This leg holds up the front of a 25 kg drone. It hangs from an arm and splays outward by 20 degrees. Measure along the leg from the arm's axis. Its socket has a 20.3 mm bore from 27 to 72 mm, with an M3 bolt across it at 56 mm, square to the plane of the splay. At the lower end a rubber ball foot, 32 mm across, has its centre at 546.6 mm and a 20 mm bore that ends 8 mm beyond the centre; it is glued on. The worst landing puts 185 N on the foot: 165 N upward and 83 N backward, square to the splay. The leg stands in wet grass and grit, and a customer should be able to replace it with hand tools. Yearly need: 120.

Both ends want a 20 mm round, so the open choices are material and wall. A 6061-T6 tube with a 1.5 mm wall weighs about 124 g.

Bending at the socket's mouth decides. Square to the leg, the landing gives 83 N backward and 165 x sin 20° = 56 N in the plane of the splay, together 100 N. At 475 mm from the mouth that is 48 N m, and a section modulus of 375 mm³ gives about 130 MPa, roughly half of yield.

The tube is sawn to 527.6 mm, from the socket's floor to the bottom of the foot's bore. One 3.4 mm cross hole, 29 mm from the top, takes the bolt. It lies inside the socket, where the bending has fallen by about a third, and with the bolt out the leg slides free. The tube is painted, but its ends are masked: paint would fill the 0.3 mm of play in the socket and weaken the foot's bond.

The model, in build123d:

```python
"""Front leg."""

import math
from build123d import *

CLEAR = {2: 2.4, 3: 3.4, 4: 4.5, 5: 5.5}  # clearance holes, ISO 273
BAY_SLOPE = 33
FRONT_U = 666
FRONT_W = 199
HUB_X, HUB_Z, SWEEP = -170, 270, 30  # where the rear arms' axes meet
LEG_D = 20
LEG_WALL = 1.5
SPLAY = 20
LEG_TOP = 27
LEG_BOLT = 56
FOOT_D, FOOT_SEAT = 32, 8  # the leg ends FOOT_SEAT beyond the ball's centre
BAY = Rot(0, -BAY_SLOPE, 0)
CUT = Mode.SUBTRACT


def cos(degrees):
    return math.cos(math.radians(degrees))


def point(frame, x=0, y=0, z=0):
    return (frame * Pos(x, y, z)).position


def rod(d, start, way, length):
    return Solid.make_cylinder(d / 2, length, Plane(start, z_dir=way))


def tube(d, wall, start, end):
    with BuildPart() as part:
        with BuildSketch(Plane.XY.offset(start)):
            Circle(d / 2)
            Circle(d / 2 - wall, mode=CUT)
        extrude(amount=end - start)
    return part.part


def arm_root(end, side):
    """Where an arm's axis starts, with x outward."""
    if end == "rear":
        return Pos(HUB_X, 0, HUB_Z) * Rot(0, 0, side * (90 + SWEEP))
    return Pos(point(BAY, FRONT_U, 0, FRONT_W)) * Rot(0, 0, side * 90)


def leg_length(end):
    """From the arm's axis to the foot's centre."""
    return (arm_root(end, 1).position.Z - FOOT_D / 2) / cos(SPLAY)


end = "front"

with BuildPart() as part:
    add(tube(LEG_D, LEG_WALL, LEG_TOP, leg_length(end) + FOOT_SEAT))
    add(rod(CLEAR[3], (0, -LEG_D, LEG_BOLT), (0, 1, 0), 2 * LEG_D), mode=CUT)

result = part.part
```
